- Purpose: close the gap round the output shaft where it leaves a robot servo's cover, level with the cover's top.
- Datum: top face of the shaft's upper ball bearing, which is 26 mm across. Its outer ring stands still and its inner ring turns; the outer ring's face lies outside a 21 mm circle.
- The bearing's 26 mm bore in the cover goes on for 1.2 mm above the datum. From there a 15 mm hole leads to the cover's top, at 3.2 mm.
- The 8 mm shaft turns in the middle and must not be touched.
- The part goes in from inside the cover, before the bearing, and can't come out afterwards.
- Load: an outward pull on the shaft can reach the cover through the bearing's outer ring and this part. Allow 500 N, a quarter of the bearing's static rating of 1.96 kN, which is as much as so small a bearing should take along its axis.
- Dry rooms; 1,500 a year.

Since the bearing goes in after this part, the bearing can hold it, and no glue or screw is needed. That calls for a flange: 25.9 mm across and 1.2 mm thick, it lies between the bearing's outer ring and the step in the cover. A 14.9 mm neck fills the hole up to the top, 3.2 mm above the bearing.

The flange may touch only the ring that stands still. Its underside is therefore relieved by 0.3 mm inside a 21 mm circle, so it stays clear of the inner ring and shield.

An 8.2 mm bore leaves 0.1 mm round the shaft. The outside has 0.1 mm of play on diameter, to drop in by hand.

A pull on the shaft only squeezes the flange between the outer ring and the step. They press on it over about 140 mm², so 500 N gives 3.6 MPa, and 6061-T6 yields at about 240 MPa.

It is a plain round part with little load, so it is turned from 6061-T6 bar and parted off. It stays uncoated.

The part in build123d (millimetres):

```python
"""Shaft ring. Closes the cover round the shaft; the upper bearing's outer ring holds it by its flange."""

from build123d import *

LEAD_IN = 0.3
END_PLAY = 0.2
BEARING_D = 26
BEARING_SHOULDER_D = 21
RING_D, RING_BORE, RING_PLAY = 15, 8.2, 0.1
RING_H, RING_FLANGE_T, RING_RELIEF_DEPTH = 3.2, 1.2, 0.3


def half_section(points):
    """The section of a turned piece, from its (radius, z) corners."""
    with BuildSketch(Plane.XZ) as section:
        with BuildLine():
            Polyline(*points, close=True)
        make_face()
    return section.sketch


flange, neck = (BEARING_D - RING_PLAY) / 2, (RING_D - RING_PLAY) / 2
section = half_section([(RING_BORE / 2, RING_RELIEF_DEPTH), (BEARING_SHOULDER_D / 2, RING_RELIEF_DEPTH), (BEARING_SHOULDER_D / 2 + RING_RELIEF_DEPTH, 0), (flange, 0),
                        (flange, RING_FLANGE_T), (neck, RING_FLANGE_T), (neck, RING_H - END_PLAY), (neck - END_PLAY, RING_H),
                        (RING_BORE / 2 + LEAD_IN, RING_H), (RING_BORE / 2, RING_H - LEAD_IN)])
with BuildPart() as ring:
    revolve(section, Axis.Z)

result = ring.part
```
